A crane-hung glass lifter has a mast with two uprights, which also store vacuum for its suction pads. Design the upright. Heights are from the tilt hinge's axis.

- Foot: two hinge plates, 50 mm apart inside, clasp it up to 150 mm. The hinge's moving lugs rise to 36 mm, and an 8 mm end closure needs room above them.
- Top: a 60 mm square crosspiece meets its inner side from 610 to 670 mm.
- Operator's face: air ports at 182, 400 and 460 mm, each feeding a 12 mm passage. The tilt drive's bracket is held at 215 and 365 mm without piercing the wall.
- Load: the hinge pushes 4.5 kN toward the operator at height 0; the bracket holds against it.
- Store at least 1.2 litres at 80 kPa below atmosphere, without leaks.
- Damp, dusty sites. 80 a year.

One piece has to be both beam and tank, so a closed section is the natural form. The hinge plates fix its width at 50 mm; I choose a depth of 60 mm, because the load bends it in that direction.

The largest moment is at the lower bracket fixing: 4.5 kN x 215 mm = 0.97 kNm. With a 4 mm wall and rounded corners the section modulus is 12.8 cm3, which gives 76 MPa. S355 tube carries that easily.

The tube runs from 50 to 672 mm. That leaves room for the closure below and 2 mm above the crosspiece for its weld. Inside, 42 x 52 x 622 mm makes 1.36 litres.

It is sawn square and drilled with three 12 mm holes through the operator's wall only. There are no other openings: every further fixing has to be welded on outside, so that the tank stays whole. The open ends take welded caps, each with a threaded drain hole, and the finished weldment is zinc plated against damp. The plating hardly reaches the inside, so the tube is then drained, rinsed and waxed through these holes before they are plugged.

CAD program (CadQuery, mm):

```python
"""Post."""

import cadquery as cq

tube_wall, tube_corner = 4, 6

post_w = 50
post_deep = 60
post_foot = 50
post_top = 672
reserve_ports = (182, 400, 460)  # pump, valve, vacuum switch; the sealed posts are the two vacuum reserves
port_d = 12

outside = (
    cq.Workplane("XY", origin=(0, 0, post_foot))
    .rect(post_w, post_deep)
    .extrude(post_top - post_foot)
    .edges("|Z")
    .fillet(tube_corner)
)
inside = (
    cq.Workplane("XY", origin=(0, 0, post_foot))
    .rect(post_w - 2 * tube_wall, post_deep - 2 * tube_wall)
    .extrude(post_top - post_foot)
    .edges("|Z")
    .fillet(tube_corner - tube_wall)
)

# ports through the front wall only
post_holes = (
    cq.Workplane("XZ", origin=(0, -post_deep / 2, 0))
    .pushPoints([(0, z) for z in reserve_ports])
    .circle(port_d / 2)
    .extrude(-(tube_wall + 2))
)

result = outside.cut(inside).cut(post_holes)
```
